A toothed belt moves the second stage of a robot's arm. It has to be gripped at two places: once on the robot's head, where its two ends meet in the middle of the grip, and once on the moving stage. One part should do for both.

The belt is 20 mm wide with round teeth at 5 mm pitch. The teeth are 2.1 mm high and the back is 1.7 mm thick. Its smooth back lies against a flat aluminium jaw, and your part presses from the toothed side.

Measured from the belt's middle line, walls stand 25 mm away on either side. Along the belt you have 100 mm. From the tooth tips inward there are 20 mm, screw heads included, as the two grips pass each other. Tension in either belt end reaches 700 N. The belt is changed now and then on site. 600 a year.

Friction alone would be a poor grip, so the clamp has grooves that match the teeth. Fourteen fit in a length of 72 mm. On the head each belt end gets seven, which carry 700 / 7 = 100 N each, or about 2.4 MPa on a 20 × 2.1 mm flank.

The grooves are 3.4 mm wide and 2.1 mm deep, with 5 mm of metal behind them. They run across a 21 mm wide track, which gives the belt 0.5 mm play at each edge. Ledges beside the track guide the belt. They stop 0.3 mm short of the other jaw, so the screws squeeze the belt and not the ledges.

Four M4 screws, 33 × 40 mm apart, sit outside the track. The width of 44 mm leaves 3 mm to the walls.

6061-T6 is strong enough and quick to mill. Grooves, track and holes are all reached from the toothed side.

The part in build123d (millimetres):

```python
"""Belt clamp. Its grooves take fourteen of the belt's teeth; its two ledges guide the belt and stop 0.3 short of the other jaw."""

from build123d import *

X, Y, Z = Vector(1, 0, 0), Vector(0, 1, 0), Vector(0, 0, 1)
CUT = Mode.SUBTRACT
CLEARANCE = {3: 3.4, 4: 4.5, 5: 5.5, 6: 6.6, 8: 9.0, 12: 13.5}
BELT_W = 20
BELT_PITCH = 5
BELT_TOOTH = 2.1
BELT_BACK = 1.7
CLAMP_W, CLAMP_L, CLAMP_T, CLAMP_GROOVE, CLAMP_HOLES = 44, 72, 5, 3.4, [(x, z) for x in (-16.5, 16.5) for z in (-20, 20)]


def both(half):
    return -half, half


def row(length, pitch, margin=10):
    """Places at that pitch, centred on zero."""
    count = int((length - 2 * margin) // pitch) + 1
    return [(k - (count - 1) / 2) * pitch for k in range(count)]


def corners(u, v, r=0):
    return [(u[0], v[0], r), (u[1], v[0], r), (u[1], v[1], r), (u[0], v[1], r)]


def across(axis, at):
    """The sketch plane square to an axis. Its coordinates are (y, z), (x, z) or (x, y)."""
    return Plane.YZ.offset(at) if axis == X else Plane.XZ.offset(-at) if axis == Y else Plane.XY.offset(at)


def pad(axis, span, outline, mode=Mode.ADD):
    """Extrudes an outline of (u, v) or (u, v, radius) corners over a span of an axis."""
    with BuildSketch(across(axis, span[0])) as sketch:
        Polygon(*[c[:2] for c in outline], align=None)
        for u, v, radius in (c for c in outline if len(c) > 2 and c[2]):
            fillet(sketch.vertices().sort_by_distance((u, v, 0))[0], radius)
    extrude(sketch.sketch, amount=span[1] - span[0], dir=axis, mode=mode)


def block(x, y, z, mode=Mode.ADD):
    with Locations((x[0], y[0], z[0])):
        Box(x[1] - x[0], y[1] - y[0], z[1] - z[0], align=Align.MIN, mode=mode)


def rounds(axis, span, d, points=((0, 0),), mode=Mode.ADD):
    """Round bosses, or holes, along an axis."""
    with BuildSketch(across(axis, span[0])) as sketch:
        with Locations(*points):
            Circle(d / 2)
    extrude(sketch.sketch, amount=span[1] - span[0], dir=axis, mode=mode)


def slots(axis, span, width, ends):
    """Round-ended slots, each between two centres."""
    with BuildSketch(across(axis, span[0])) as sketch:
        for (u0, v0), (u1, v1) in ends:
            SlotCenterPoint(((u0 + u1) / 2, (v0 + v1) / 2), (u1, v1), width)
    extrude(sketch.sketch, amount=span[1] - span[0], dir=axis, mode=CUT)


track = both(BELT_W / 2 + 0.5)
with BuildPart() as clamp:
    pad(Z, (0.3 - BELT_TOOTH - BELT_BACK, CLAMP_T), corners(both(CLAMP_W / 2), both(CLAMP_L / 2), 2))
    block(track, both(CLAMP_L), (-CLAMP_T, -BELT_TOOTH), CUT)
    slots(Z, (-CLAMP_T, 0), CLAMP_GROOVE, [[(x, y) for x in track] for y in row(CLAMP_L, BELT_PITCH, 3)])
    rounds(Z, both(CLAMP_T), CLEARANCE[4], CLAMP_HOLES, CUT)

result = clamp.part
```
